The first spur gear in a tiller's side case takes 770 N·m at 369 rpm from the overhung end of a shaft and drives a 34-tooth idler at about 174 rpm. The idler has module 6, a 20° pressure angle and a profile shift of +0.2, and its axis is 152.4 mm away. Measured outward from the case's back face, the idler's teeth run from 18 to 58 mm, the shaft's bearing ends at 9.5 mm with an inner ring about 56 mm across, and a circlip sits at 55 mm. The shaft has a 24-tooth involute spline, module 1.5 and 25°, 39.6 mm across; between bearing and spline it has a neck with 3 mm radii, up to 26.5 mm. The case holds oil; 400 gears a year.

Speed and centre distance call for 16 teeth. That is one short of the 17 at which undercutting stops, so a profile shift of +0.2 keeps the roots full, and it suits the centre distance.

The tangential tooth force is 2 × 770 / 0.096 = 16 kN. Over a 36 mm face at module 6, with a form factor of 0.3, the root sees about 250 MPa, which case-hardened 16MnCr5 carries well. The shaft's end bends, though, so the load gathers at one end of the teeth, and pitting is the likely end of this gear.

A 56 mm hub reaches back 9.5 mm from the teeth to the bearing and serves as its spacer, so the circlip alone holds the gear. The splined bore has a 3.5 mm chamfer at that end, to clear the neck's radius.

It is turned, broached and hobbed on its bore, then case-hardened, and its end faces are ground.

CAD program (FreeCAD, mm):

```python
"""Top gear."""

import FreeCAD as App
import Part
from FreeCAD import Vector
from math import atan2, cos, degrees, hypot, pi, radians, sin, tan


def polar(radius, angle, about=(0, 0)):
    return about[0] + radius * cos(radians(angle)), about[1] + radius * sin(radians(angle))


def heading(a, b):
    return degrees(atan2(b[1] - a[1], b[0] - a[0]))


WIDTH = 1524
END = WIDTH / 2
MODULE = 6
BACKLASH = 0.3
FACE = 36
TOP_GEAR = (16, 0.2)
SPLINE_MODULE = 1.5
SPLINE_ANGLE = 25
CROSS_SPLINE = (24, 0.2)
NECK_R = 3
NECK_RELIEF = NECK_R + 0.5
GASKET_T = 0.5  # between the case's back and the flange that carries the shaft's bearing
TUBE_END = END - GASKET_T
SPIGOT_L, GEAR_AT = 10, 19
IDLER_RIM = (18, 58)
AXIS = Vector(0, 0, 1)


def chamfered(profile):
    """Points (d, z) of a turned profile; a third number chamfers that corner."""
    points = []
    for k, (d, z, *size) in enumerate(profile):
        for other in (profile[k - 1], profile[(k + 1) % len(profile)]) if size else ():
            r, along = polar(size[0], heading((d / 2, z), (other[0] / 2, other[1])), (d / 2, z))
            points.append((2 * r, along))
        points += [] if size else [(d, z)]
    return points


def turned(profile):
    points = [Vector(d / 2, 0, z) for d, z in chamfered(profile)]
    return Part.Face(Part.makePolygon(points + points[:1])).revolve(Vector(), AXIS, 360)


def tip_d(gear, module=MODULE):
    return module * (gear[0] + 2 + 2 * gear[1])


def root_d(gear, module=MODULE):
    return tip_d(gear, module) - 4.5 * module


def flank(gear, module, play, pressure=20, nose=0.2):
    """Points from root to tip on one side of the tooth gap on +X, as a rack with a round nose generates it."""
    pitch, root, rho, a = module * gear[0] / 2, (1.25 - gear[1]) * module, nose * module, radians(pressure)
    half = pi * module / 4 + play / 2 - (1.25 * module - rho) * tan(a) - rho / cos(a)
    rack = [(root - rho + rho * sin(g), half + rho * cos(g), g) for g in (radians(90), radians(60), radians(40), radians(28), a)]
    rack += [(rack[4][0] - k * 0.42 * module, rack[4][1] + k * 0.42 * module * tan(a), a) for k in range(1, 6)]
    return [polar(hypot(pitch - deep, deep / tan(g)), degrees(atan2(deep / tan(g), pitch - deep) - (deep / tan(g) - wide) / pitch))
            for deep, wide, g in rack]


def tooth_gap(points, start, end):
    side = [Vector(x, y, start) for x, y in points]
    other = [Vector(x, -y, start) for x, y in reversed(points)]
    curves = []
    for through in (side, other):
        curve = Part.BSplineCurve()
        curve.interpolate(through)
        curves.append(curve.toShape())
    tip = Part.LineSegment(side[-1], other[0]).toShape()
    root = Part.LineSegment(other[-1], side[0]).toShape()
    return Part.Face(Part.Wire([curves[0], tip, curves[1], root])).extrude(AXIS * (end - start))


def gaps(gear, start, end, module=MODULE, play=BACKLASH / 2, pressure=20, nose=0.2):
    gap = tooth_gap(flank(gear, module, play, pressure, nose), start, end)
    return [gap.rotated(Vector(), AXIS, k * 360 / gear[0]) for k in range(gear[0])]


def spline_minor(spline):
    return root_d(spline, SPLINE_MODULE) + 1.15


def spline_flanks(spline):
    """The flanks of a splined bore in anticlockwise order, each as points on the involute."""
    side = flank(spline, SPLINE_MODULE, 0, SPLINE_ANGLE, 0.3)[4:]
    return [[polar(hypot(*p), k * 360 / spline[0] + way * heading((0, 0), p)) for p in side[::way]] for k in range(spline[0]) for way in (-1, 1)]


def spline_bore(spline, start, end):
    flanks = [[Vector(x, y, start) for x, y in points] for points in spline_flanks(spline)]
    edges = []
    for this, following in zip(flanks, flanks[1:] + flanks[:1]):
        edges.append(Part.Arc(this[0], this[3], this[-1]).toShape())
        edges.append(Part.LineSegment(this[-1], following[0]).toShape())
    return Part.Face(Part.Wire(edges)).extrude(AXIS * (end - start))


OUTER_SEAT = TUBE_END + SPIGOT_L


def spur_profile(gear, spline, hub, start):
    """The hub reaches back to the bearing and serves as its spacer."""
    bore = spline_minor(spline)
    return [(bore, start, NECK_RELIEF), (hub, start, 1), (hub, GEAR_AT), (tip_d(gear), GEAR_AT, 1), (tip_d(gear), GEAR_AT + FACE, 1), (bore, GEAR_AT + FACE)]


TOP_GEAR_PROFILE = spur_profile(TOP_GEAR, CROSS_SPLINE, 56, OUTER_SEAT - END)

# half a spline pitch round, the seam of the blank falls in a groove and in a tooth gap
blank = turned(TOP_GEAR_PROFILE).rotated(Vector(), AXIS, 180 / CROSS_SPLINE[0])
result = blank.cut(gaps(TOP_GEAR, *IDLER_RIM)).cut(spline_bore(CROSS_SPLINE, 0, IDLER_RIM[1]))
Part.show(result)
```
